- Turns an upright guard post through 90° when a rod pushes or pulls its end.
- Datum: the post's axis. A hub is fixed on the post, with a round body 100 mm across above a 120 mm flange. The lever lies on the flange.
- Above the flange there is 32 mm of room before a cross pin through the hub.
- The rod's pin stands 300 mm from the axis, parallel to it. Its pressed seat is 25.04 mm across.
- Design for a rod force of 2.1 kN, square to the lever, in both directions.
- Number needed: 72 a year, for a dry hall.

All the forces lie in one plane, so a flat plate is enough, and at this number laser cutting from S355 beats any forging.

I take 16 mm plate, half of the free height on the hub. The arm is 56 mm wide. Where it leaves the ring, 232 mm from the pin, 2.1 kN bends it to 2,100 x 232 / 8,360 = 58 MPa. Radii of 40 mm blend the arm into the ring, so no sharp corner sits where bending is highest.

The ring is 136 mm across, with a 100.5 mm hole that slips over the hub for welding. It leaves nearly 18 mm of metal all round and stands out past the hub's flange, which gives room for a weld there too.

At the other end, the 25 mm hole is reamed for the pin's press fit. A laser edge would be too rough for that. It keeps 15.5 mm of plate around it.

CAD program (CadQuery, mm):

```python
"""Lever."""

import cadquery as cq

HUB_D = 100
LEVER_R = 300
LEVER_W = 56
LEVER_T = 16
LEVER_RING = 136
ROD_PIN_SEAT = 25

lever = (
    cq.Workplane("XY")
    .circle(LEVER_RING / 2)
    .extrude(LEVER_T)
    .pushPoints([(LEVER_R / 2, 0)])
    .slot2D(LEVER_R + LEVER_W, LEVER_W)
    .extrude(LEVER_T)
    .edges("|Z")
    .filter(lambda e: 0 < e.Center().x < LEVER_RING / 2)
    .fillet(40)
    .faces(">Z")
    .workplane(origin=(0, 0, 0))
    .pushPoints([(0, 0)])
    .hole(HUB_D + 0.5)
    .pushPoints([(LEVER_R, 0)])
    .hole(ROD_PIN_SEAT)
)

result = lever
```
